On a camera pod, a small gear motor sweeps a wiper over the window, and this part joins the motor's shaft to the hinged arm. Heights are from the glass: the 4 mm shaft ends at 6.4 mm and has a flat 1.5 mm from its axis; the arm is 5 mm wide, fills 7 to 12 mm, and hinges on a 2.5 mm pin at 9.5 mm, lying 4.5 mm from the shaft's axis on the blade's side. On the other side, 5 mm from the axis, a spring 3.4 mm across stands from 2 to 10 mm and lifts the arm's tail with 4 N. Torque is 0.2 N·m, 0.4 at peak; the place is wet and dusty, and 40 are needed a year.

Shaft below, hinge above: the part is a short round post with a fork on top. I turn it from 6061, slot and cross-drill it, then anodise it black so that it neither corrodes nor glints into the camera.

It starts 1 mm above the glass and ends level with the arm at 12 mm. The slot is 5.2 mm wide, which guides the arm with 0.1 mm a side, and its floor at 6.5 mm lies just above the shaft's end. The cheeks left on both sides carry the hinge pin in a 2.55 mm hole.

A diameter of 16 mm is needed for the spring. Its 3.7 mm pocket then keeps about 1.1 mm of wall both to the shaft's bore and to the outside, with 1 mm of floor.

An M3 set screw at 3.7 mm, the middle of the gripped length, bears on the shaft's flat. The hub can so be taken off for a new motor.

CAD program (FreeCAD, mm):

```python
"""Wiper hub."""

import FreeCAD as App
import Part
from FreeCAD import Vector

LEAD_IN = 0.5  # chamfer on the hub's upper outer edge
X = Vector(1, 0, 0)
Z = Vector(0, 0, 1)


def chamfered(profile):
    """Corners (diameter, z) or (diameter, z, chamfer) as points (radius, 0, z)."""
    corners, points = [Vector(c[0] / 2, 0, c[1]) for c in profile], []
    for k, (c, p) in enumerate(zip(profile, corners)):
        near = (corners[k - 1], corners[(k + 1) % len(corners)])
        points += [p + (q - p).normalize() * c[2] for q in near] if len(c) > 2 else [p]
    return points


def turned(profile):
    """The half section of a round piece, to revolve about Z."""
    points = chamfered(profile)
    return Part.Face(Part.makePolygon(points + points[:1]))


def holes(points, normal, d, depth):
    """Cylinders that go down from points on a face with this normal."""
    return [Part.makeCylinder(d / 2, depth, p, -normal) for p in points]


WIPER_HUB_D, WIPER_HUB_LOW, WIPER_FORK, WIPER_TOP, WIPER_BORE, WIPER_W = 16, 1, 6.5, 12, 4.1, 5
WIPER_PIN = 2.5
WIPER_PIN_Z = 9.5
WIPER_HINGE = Vector(WIPER_HUB_D / 2, -4.5, WIPER_PIN_Z)
WIPER_SPRING_AT = [Vector(0, 5, WIPER_FORK)]
WIPER_SPRING_Z = 2
WIPER_POCKET = 3.7
WIPER_HUB = [(WIPER_BORE, WIPER_HUB_LOW), (WIPER_HUB_D, WIPER_HUB_LOW, 0.3), (WIPER_HUB_D, WIPER_TOP, LEAD_IN), (WIPER_BORE, WIPER_TOP)]
WIPER_SET_SCREW = Vector(WIPER_HUB_D / 2, 0, 3.7)


def make_wiper_hub():
    hub = turned(WIPER_HUB).revolve(Vector(0, 0, 0), Z, 360)
    width, length = WIPER_W + 0.2, WIPER_HUB_D + 2
    hub = hub.cut(Part.makeBox(width, length, WIPER_TOP, Vector(-width / 2, -length / 2, WIPER_FORK)))
    cutters = holes(WIPER_SPRING_AT, Z, WIPER_POCKET, WIPER_FORK - WIPER_SPRING_Z)
    cutters += holes([WIPER_HINGE], X, WIPER_PIN + 0.05, WIPER_HUB_D)
    cutters += holes([WIPER_SET_SCREW], X, 3, WIPER_HUB_D / 2)
    for cutter in cutters:
        hub = hub.cut(cutter)
    return hub.removeSplitter()


result = make_wiper_hub()
Part.show(result)
```
